Two angular contact bearings hold the ball screw of an electric cylinder in an aluminium housing. Something must keep their outer rings down when the screw pulls outward.

Measured from the bearings' outer face:
- outer ring 47 mm in diameter; only the part outside 41 mm may be touched;
- the screw has a collar of 26 mm that turns and rises 6 mm;
- the housing is 62 mm square up to 5 mm and 54 mm round above that, and needs 2 mm of wall;
- a 10 mm thick rubber stop, 46 mm outside and 28 inside, must sit on the part, and its top must lie at 17 mm.

Pull: up to 11.9 kN, when the brake holds. The rubber stop is already on the part when it is fitted, and the part must come out again for a bearing change. Greased, closed space. 240 a year.

The housing may be opened to 50 mm, so the part is a ring with an M50 × 1 thread outside, screwed down on the bearings. The stop's top at 17 mm, less its 10 mm, leaves a length of 7 mm.

The lower end is turned to 46.6 mm to enter above the ring. A recess of 41 mm, 0.8 deep, keeps it off the inner ring. The bearing ring's own corner is rounded by about 1 mm, so the part bears between 41 and 45 mm, on 266 mm² beside the spanner holes. It is tightened to 12 kN, and the pull can bring that to 24 kN at most, or 90 MPa, which is little for steel. The 28 mm bore clears the turning collar by 1 mm all round and matches the stop.

About 4.6 mm of full thread remains. Counting half the cylinder at 49 mm as shear area gives 354 mm², or 68 MPa at 24 kN, which the aluminium housing can also bear.

Four 5 mm holes on a 37 mm circle take a pin spanner, made for them and open on one side to pass the screw. It reaches them through the stop, whose designer is asked for four matching holes of 6 mm. C45 bar keeps the part's holes from being torn out. All but the holes is turned.

The tightening sets the size of the holes. To hold the outer rings down with 12 kN takes some 92 N m at a friction of 0.15. Two 3 mm holes would miss this: hard 3 mm pins (1500 MPa), loaded 11 mm out through the stop, bend at 360 N each, or 13 N m on the 37 mm circle. With lock to undo as well, the part could be tightened to no more than 8 N m. That presses the rings down with about 1 kN, so a harder pull would lift them off their shoulder, and the part could work loose. Hard 5 mm pins bend at 1670 N each, or 124 N m for the four.

The spanner also limits the thread lock. To undo the tightened part takes some 88 N m without any. Medium-strength lock all round, at 8 MPa on 720 mm² and a radius of 25 mm, would add some 140 N m, and the part would not come out. So only 10 mm of the circumference gets lock, of the low-strength kind, which adds about 4 N m and makes 92 N m.

The model, in FreeCAD:

```python
"""Bearing retainer. Screwed down on the outer rings with 92 N m, and with low-strength thread lock on a short stretch of the thread."""

import math
import FreeCAD as App
import Part
from FreeCAD import Vector

BEARING_D = 47
SHOULDER_BORE = 41
RETAINER_D = 50
RETAINER_L = 7
RETAINER_BORE = 28
RETAINER_PIN_R = 18.5


def sin(a):
    return math.sin(math.radians(a))


def cos(a):
    return math.cos(math.radians(a))


def half_section(outside, inside):
    """The face to revolve about Z, from two rising lists of (diameter, z)."""
    points = [Vector(d / 2, 0, z) for d, z in [*outside, *reversed(inside)]]
    return Part.Face(Part.makePolygon(points + points[:1]))


RETAINER_OUT = [(BEARING_D - 0.4, 0), (BEARING_D - 0.4, 1.2), (RETAINER_D - 1.2, 1.2), (RETAINER_D, 1.8), (RETAINER_D, RETAINER_L - 0.6), (RETAINER_D - 1.2, RETAINER_L)]
RETAINER_IN = [(SHOULDER_BORE, 0), (SHOULDER_BORE, 0.8), (RETAINER_BORE, 0.8), (RETAINER_BORE, RETAINER_L)]
SPANNER_HOLE = 5

retainer = half_section(RETAINER_OUT, RETAINER_IN).revolve(Vector(0, 0, 0), Vector(0, 0, 1), 360)
for a in (0, 90, 180, 270):  # for a spanner with four pins
    hole = Part.makeCylinder(SPANNER_HOLE / 2, RETAINER_L + 2, Vector(RETAINER_PIN_R * cos(a), RETAINER_PIN_R * sin(a), -1))
    retainer = retainer.cut(hole)

result = retainer
Part.show(result)
```
